Two flat springs of a prosthetic foot are joined at the toes by an injected elastic layer, 1 mm thick. Until it has cured, for 4 hours at 60 °C, something must hold the springs in line and exactly that far apart. That is this part's whole job; afterwards it stays inside and carries no load that we count on.

Each spring has a 4 mm hole, square to the layer and in line with its partner. The springs are 2.4 to 2.7 mm thick at the holes, and a close-fitting cap covers their outer faces, so nothing may stand out there. Leave most of the layer's area to the adhesive. It is assembled by hand pressing. Each foot takes four, so 12,000 a year.

One small piece can do both tasks: a shank for the line and a collar for the gap. The shank is 4.05 mm in diameter, a light press in the 4 mm holes, so the springs stay put while the adhesive goes in. The collar is 1 mm thick, which is the layer's thickness, and 7 mm across, so it gives a 1.5 mm ledge all round and takes little area from the bond.

Over its length of 5 mm the pin enters each spring by 2 mm. In the thinnest place that leaves 0.4 mm below the outer face. Both ends have a 0.3 mm chamfer to find the holes.

At 12,000 a year it is injection moulded in PA6, which stands the 60 °C cure. The mould parts at one face of the collar, with the gate in the collar's edge, away from the press fits.

CAD program (OpenSCAD, mm):

```openscad
// Toe pin.

$fn = 96;

bond_thick = 1;
pin_dia = 4;
pin_press = 0.05;
pin_length = 5;
pin_collar = 7;
edge_break = 0.3;

module toe_pin() {
    r = (pin_dia + pin_press) / 2;

    // Pressed into both springs, it holds them in line while the bond cures; its collar sets the bond's thickness
    rotate_extrude()
        polygon([
            [0, -pin_length / 2],
            [r - edge_break, -pin_length / 2],
            [r, -pin_length / 2 + edge_break],
            [r, -bond_thick / 2],
            [pin_collar / 2, -bond_thick / 2],
            [pin_collar / 2, bond_thick / 2],
            [r, bond_thick / 2],
            [r, pin_length / 2 - edge_break],
            [r - edge_break, pin_length / 2],
            [0, pin_length / 2]
        ]);
}

toe_pin();
```
